Two carousels in our slide stainer, one for slides and one for reagents, each turn on a short spindle. Both use the same housing, so we need 500 a year for 250 instruments.

It holds two 6001 ball bearings (12 x 28 x 8 mm). Their inner rings are a press fit on the spindle. The worst load is a hand leaning on the slide carousel's rim: 30 N at 192 mm radius, a tilting moment of 5.8 N m.

The housing sits on sheet steel about 2 mm thick, with three clearance holes for M4 screws at 23 mm radius, at 60, 180 and 300 degrees. On the slide carousel, the tab of a slip ring is screwed to the opposite face with one M4 at 23 mm radius, at 90 degrees.

From the mounting face there is 25 mm of height, and 76 mm across the axis. Speeds are low. The surroundings are damp, with some splashes.

Tilting sets the layout. An 8 mm web between the bearings puts their centres 16 mm apart, so 5.8 N m becomes 5.8 / 0.016 = 360 N on each, little for a 6001. With two 8 mm seats the housing is 24 mm high and stays within its 25.

The seats are 28.02 mm, so that the outer rings slide in up to the web and are held by retaining compound. The inner rings are already pressed on the spindle; a second press fit would push its force through the balls. The web's 24 mm bore supports only the outer rings.

I turn it from 6061-T6 bar in two set-ups, because the web closes off each seat from the other side. The seats are held in position within 0.03 mm.

The outside is 56 mm, which leaves 3 mm of wall beyond the M4 threads. If one screw took all the tilting, it would see 5.8 / 0.051 = 114 N. The aluminium is left bare; how it stands the splashes is to be tested.

The part in CadQuery (millimetres):

```python
"""Bearing housing."""

import cadquery as cq

DOWN = cq.Location((0, 0, 0), (1, 0, 0), 180)
HOUSING_H = 24
SEAT = 28
RACE = 8
SLIP = 0.02
HOUSING_SCREWS = [
    cq.Location((0, 0, 0), (0, 0, 1), a) * cq.Location((23, 0, 0)) * DOWN
    for a in (60, 180, 300)
]
ANCHOR = cq.Location((0, 23, HOUSING_H))


def lathe(*outline):
    """A body of revolution about z from its outline (diameter, z)."""
    return (
        cq.Workplane("XZ")
        .polyline([(d / 2, z) for d, z in outline])
        .close()
        .revolve(360, (0, 0, 0), (0, 1, 0))
    )


PITCH = {3: 0.5, 4: 0.7, 5: 0.8, 8: 1.25, 10: 1.5}


def tapped(body, places, m, length):
    """Blind threads, each with its tap drill's run-out and point."""
    core, drilled = round(m - PITCH[m], 1), length + 3 * PITCH[m]
    cutter = lathe((0, 0), (m, 0), (m, -length), (core, -length), (core, -drilled), (0, -drilled - 0.3 * core))
    for place in places:
        body = body.cut(cq.Workplane(obj=cutter.val().moved(place)))
    return body


h, seat = HOUSING_H, SEAT + SLIP  # the outer rings slide in up to the web, with retaining compound
piece = lathe(
    (seat + 1, 0), (55, 0), (56, 0.5), (56, h - 0.5), (55, h), (seat + 1, h),
    (seat, h - 0.5), (seat, h - RACE), (24, h - RACE), (24, RACE), (seat, RACE), (seat, 0.5),
)
piece = tapped(piece, HOUSING_SCREWS + [ANCHOR], 4, 10)

result = piece
```
